Please draw the closing sheet of a servo rotor's core pack. A rotor has two packs of 26 sheets, pressed on the shaft with their closing sheets face to face. The shaft's seat is 16.04 mm.

Ten magnets are bonded round each pack. Each covers 32.6° on an inner radius of 16.5 mm and is 1 mm thick at its edges. The second pack is the first one turned over, and its magnets must then stand 3° round from the first's. The press tool sets this with five pins under 2 mm, evenly spaced on radius 11.

The sheet before this one has five pegs, 1.02 mm across and 0.2 mm high, on the same radius, midway between the tool's pins. Sheets are stacked as they are made, and the packs must come out separate. The speed is up to 6500 rpm, and we need 200,000 sheets a year.

This sheet carries flux like the rest of the pack, so it is the same kind of 0.35 mm electrical steel, stamped in the same strip.

It has no pegs of its own. Five 1 mm holes take the pegs of the sheet before, 0.02 mm tight. Those pegs are 0.2 mm high in a 0.35 mm sheet, so nothing reaches the next pack and the die can part them.

The bore is 16 mm, 0.04 mm tight on the shaft. The outside is 33 mm, with ten ribs 0.8 mm wide and 0.5 mm high. The gap between two magnets is 3.4°, or about 1 mm, so a rib spaces them and stays below their edges.

The five 2 mm tool holes stand 1.5° off the middle of a magnet. Turned over on the same pins, the pack lies 1.5° off the other way, which makes the 3°.

The model, in CadQuery:

```python
"""Rotor end lamination."""

import math
import cadquery as cq

SHEET = 0.35
LOCK_D = 1  # half-sheared pegs, by which the die stacks the sheets into packs
POLES, SKEW, CORE_D, RIB_W, RIB_H = 10, 3, 33, 0.8, 0.5
STACK_HOLE, STACK_PCD = 2, 22  # for the pins of the press tool
CORE_SEAT_D = 16


def polar(radius, degrees):
    return radius * math.cos(math.radians(degrees)), radius * math.sin(math.radians(degrees))


def circle_of(radius, count, start=0):
    return [polar(radius, start + k * 360 / count) for k in range(count)]


STACK_HOLES = circle_of(STACK_PCD / 2, POLES // 2, SKEW / 2)
CORE_LOCKS = circle_of(STACK_PCD / 2, POLES // 2, SKEW / 2 + 360 / POLES)


def core_sheet():
    """Ten ribs space the magnets"""
    rib = (
        cq.Workplane("XY")
        .box(2 * RIB_H, RIB_W, SHEET, centered=(True, True, False))
        .edges("|Z")
        .fillet(RIB_W / 4)
        .val()
    )
    ribs = (
        cq.Workplane("XY")
        .polarArray(CORE_D / 2, 180 / POLES, 360, POLES)
        .eachpoint(lambda loc: rib.moved(loc))
    )
    return (
        cq.Workplane("XY")
        .circle(CORE_D / 2)
        .circle(CORE_SEAT_D / 2)
        .pushPoints(STACK_HOLES)
        .circle(STACK_HOLE / 2)
        .pushPoints(CORE_LOCKS)
        .circle(LOCK_D / 2)
        .extrude(SHEET)
        .union(ribs)
    )


result = core_sheet()
```
